This is the middle section of a 400 W servo motor. It holds the wound stator and carries its heat to both ends. Measure from the front face; the rear face is at 78.5 mm.

- Stator pack: 56.1 ±0.04 across, lying from 10 to 64, put in from the rear. It has a 2.3 mm notch, 4 mm off centre on the cable side.
- Neighbours: a 55 mm spigot in front and a 56 mm one behind, each 3 high. Both neighbours are 62 mm square, and the sides lie flush. Four M3 screws from each end stand at (±27, ±15.6).
- M5 mounting bolts on a 70 mm circle, at the corners, with 8.5 mm heads. A straight key must reach them from behind.
- Cable side: an 11 x 5.5 cable sleeve at 71.3, and two M3 screws at 62, 12 either side of centre. The screws hold a hood, whose gasket covers this side from 51 to 75.5, 31 wide.

The stator reacts 3.82 Nm. The housing runs at about 105 °C and gets hosed. We need 20,000 a year.

The section is the same from end to end, so I extrude it in 6063-T6, saw it, then bore, drill, mill and paint. A groove along each corner, 19.5 mm from the centre lines with a 6 mm radius, clears the bolt heads by 0.7 mm.

The bore is 56 mm for the stator and 55 mm over the first 10 mm; the step between them stops the pack. The pack is shrunk in for heat flow, 0.05 to 0.15 mm tight. At 165 °C the bore grows by 56 × 23e-6 × 145 = 0.19 mm, enough for the tightest pack. A hole for a 2 mm dowel at 61 mm, under the hood's gasket, meets the notch, so the pack stays keyed if the hot housing loosens.

The wall is 3 mm at the middle of each flat and 2.1 mm under the grooves. The tightest fit strains it by 0.15 / 56 on average, about 190 MPa. But the hoop force is the same all round and the wall averages about 4 mm, so the strips under the grooves would carry 190 × 4 / 2.1 = 360 MPa on a rigid pack, and some 250 MPa on this one, which gives a little. That is past yield, 170 to 215 MPa, so at the tightest fit these strips stretch for good. They still pull with 2.1 × 170 = 357 N per mm of length, which presses on the pack with 357 / 28 = 13 MPa. Cold, at a friction of 0.1, that holds over 300 Nm against the 3.82 Nm. The M3 threads, 9.5 mm deep, stand in the thicker lobes beside the grooves.

The model, in FreeCAD:

```python
"""Stator housing.

z = 0 is its front face, and X points to the cable side. The constants that end in _Z count from the motor's mounting face, 12 mm further forward.
"""

import FreeCAD as App
import Part
from FreeCAD import Vector

FRAME = 62
HALF = FRAME / 2
FLAT = 19.5                 # half the flat between two corner grooves
GROOVE_R, EDGE_R = 6, 1
HOUSING_Z = 12
PLATE_Z = 90.5
LOBE_A, LOBE_B = 27, 15.6   # screws stand in the lobes beside the grooves
TIES = [(i * LOBE_A, j * LOBE_B) for i in (1, -1) for j in (1, -1)]
M3 = 3
LOBE_THREAD = 9.5
PITCH = {2.5: 0.45, 3: 0.5, 4: 0.7, 5: 0.8}
RUN_OUT = 3                 # pitches of drilled hole under a blind thread
REGISTER_D = 55
LEAD_IN = 0.3
STATOR_D = 56
DOWEL = (2, 4)
DOWEL_Y = 4
DOWEL_Z = 73
STACK_Z = 22
OUTLET_SCREW_Z = 74
OUTLET_SCREW_Y = 12
WINDOW_Z, WINDOW_L, WINDOW_W = 83.3, 11, 5.5
X_AXIS, Z_AXIS = Vector(1, 0, 0), Vector(0, 0, 1)


def half_section(corners):
    """Section through (diameter, z) corners, to revolve about Z."""
    points = [Vector(d / 2, 0, z) for d, z in corners]
    return Part.Face(Part.makePolygon(points + points[:1]))


def tapped_hole(d, depth):
    """A blind thread from z = 0 toward -Z, with the run-out and the point of its tap drill."""
    core, drilled = d - PITCH[d], depth + RUN_OUT * PITCH[d]
    section = half_section([(0, 0), (d, 0), (d, -depth), (core, -depth), (core, -drilled), (0, -drilled - 0.3 * core)])
    return section.revolve(Vector(), Z_AXIS, 360)


def frame(height):
    """The square frame with a groove at each corner, through which a key reaches the mounting bolts."""
    body = Part.makeBox(FRAME, FRAME, height, Vector(-HALF, -HALF, 0))
    groove = Part.makeBox(HALF, HALF, height, Vector(FLAT, FLAT, 0))
    body = body.cut([groove.rotated(Vector(), Z_AXIS, angle) for angle in (0, 90, 180, 270)])
    for radius, outer in ((GROOVE_R, False), (EDGE_R, True)):
        edges = []
        for e in body.Edges:
            c = e.CenterOfMass
            upright = abs(c.z - height / 2) < 0.01
            if upright and (max(abs(c.x), abs(c.y)) > HALF - 0.01) == outer:
                edges.append(e)
        body = body.makeFillet(radius, edges)
    return body


def slot(y, z, width, height):
    """Slot face on the cable side, long in Y."""
    r = height / 2
    a = width / 2 - r
    p1, p2 = Vector(HALF, y - a, z - r), Vector(HALF, y + a, z - r)
    p3, p4 = Vector(HALF, y + a, z + r), Vector(HALF, y - a, z + r)
    return Part.Face(Part.Wire([
        Part.LineSegment(p1, p2).toShape(),
        Part.Arc(p2, Vector(HALF, y + a + r, z), p3).toShape(),
        Part.LineSegment(p3, p4).toShape(),
        Part.Arc(p4, Vector(HALF, y - a - r, z), p1).toShape(),
    ]))


length, step = PLATE_Z - HOUSING_Z, STACK_Z - HOUSING_Z
body = frame(length)

# the stator goes in from the rear, up to the step
bore = half_section([(0, 0), (REGISTER_D + 2 * LEAD_IN, 0), (REGISTER_D, LEAD_IN), (REGISTER_D, step), (STATOR_D, step),
                     (STATOR_D, length - LEAD_IN), (STATOR_D + 2 * LEAD_IN, length), (0, length)])
body = body.cut(bore.revolve(Vector(), Z_AXIS, 360))

rear = tapped_hole(M3, LOBE_THREAD)
front = rear.rotated(Vector(), X_AXIS, 180)
holes = []
for x, y in TIES:
    holes.append(front.translated(Vector(x, y, 0)))
    holes.append(rear.translated(Vector(x, y, length)))
body = body.cut(holes)

openings = [slot(0, WINDOW_Z - HOUSING_Z, WINDOW_L, WINDOW_W).extrude(Vector(-10, 0, 0))]
for k in (1, -1):
    openings.append(Part.makeCylinder(M3 / 2, 10, Vector(HALF, k * OUTLET_SCREW_Y, OUTLET_SCREW_Z - HOUSING_Z), -X_AXIS))
openings.append(Part.makeCylinder(DOWEL[0] / 2, 10, Vector(HALF, DOWEL_Y, DOWEL_Z - HOUSING_Z), -X_AXIS))

result = body.cut(openings)
Part.show(result)
```
